If the encoder and the limit switch of a lift both fail, something must stop the nut before the linkage runs out of room. That is this part's only job.

A 25 mm ball screw lies level and turns in a fixed steel seat. The seat's inner face is the datum. Behind it the seat has a 38 mm bore, 28 mm deep, round the screw. At the top of the normal stroke the nut block stops 86.7 mm in front of the face; it may overrun by 6 mm. The block's face is flat, and the nut in it is 40 mm across.

A cross pin, 28 mm in diameter, passes above; in the normal stroke its centre stays at least 43 mm from the screw's axis. The drive can push with 20 kN. The screw is greased. 1,200 a year.

The push has to go from nut to seat without touching the turning screw, so I put a tube round it. Acetal suits this: a brush with the screw does no harm, grease does not attack it, and it gives a little. It is turned from rod and bored through.

The body is 81.5 mm long, so the block meets it after 5.2 mm of overrun. Its bore is 27 mm, 1 mm clear of the screw all round. The outside is 46 mm, so it bears on both nut and block, and the cross pin still passes 6 mm above.

The ring's area is 1,089 mm², so 20 kN makes 18 MPa, and 38 MPa where it bears on the seat outside the bore. It shortens by about 0.5 mm. So at full push the block stops at 5.7 mm, inside the 6 mm it may overrun. That is why the body is not 80.7 mm long: the block would meet it only after 6 mm and stop at 6.5 mm, 0.5 mm more than it may.

A spigot, 16 mm long and 38.1 mm across, presses into the seat's bore and holds the sleeve without screws. Its end is chamfered by 1 mm to start it.

The part in build123d (millimetres):

```python
"""Stop sleeve. Stands round the screw and catches the nut block if the lift overruns upward; the thrust goes straight into the seat.

Drawn upright: z runs along the screw, z = 0 is the seat's inner face, and the spigot points up into the seat."""

import math
from build123d import *

STROKE = 60
LONG_LINK = 200
RISE = 86
RUN = math.sqrt(LONG_LINK**2 - RISE**2)
NUT_TRAVEL = RUN - math.sqrt(LONG_LINK**2 - (RISE + STROKE) ** 2)
BLOCK = (40, 90, 68)
SEAT_L = 60
SEAT_THROAT = 38
STOP_SLEEVE = (27, 46)
STOP_SPIGOT_L = 16
OVERRUN = 6
SQUEEZE_ROOM = 0.8  # the drive's push shortens the sleeve by about 0.5


def outline(points):
    """A polygon; a third number rounds that corner."""
    with BuildSketch() as sketch:
        with BuildLine():
            Polyline(*[p[:2] for p in points], close=True)
        make_face()
        for x, y, r in (p for p in points if len(p) == 3 and p[2]):
            fillet(sketch.vertices().sort_by_distance((x, y, 0))[0], r)
    face = sketch.sketch.face()
    return face if face.normal_at().Z > 0 else -face


def profile(points):
    """The half section (radius, z) of a turned piece."""
    return Plane.XZ * outline(points)


STOP_L, STOP_SPIGOT_R = RUN - NUT_TRAVEL - (BLOCK[0] + SEAT_L) / 2 - OVERRUN + SQUEEZE_ROOM, (SEAT_THROAT + 0.1) / 2
STOP_PROFILE = [(STOP_SPIGOT_R - 1, STOP_SPIGOT_L), (STOP_SPIGOT_R, STOP_SPIGOT_L - 1), (STOP_SPIGOT_R, 0), (STOP_SLEEVE[1] / 2, 0), (STOP_SLEEVE[1] / 2, -STOP_L)]
points = [(STOP_SLEEVE[0] / 2, STOP_SPIGOT_L), *STOP_PROFILE, (STOP_SLEEVE[0] / 2, -STOP_L)]

with BuildPart() as part:
    revolve(profile(points), Axis.Z)

result = part.part
```
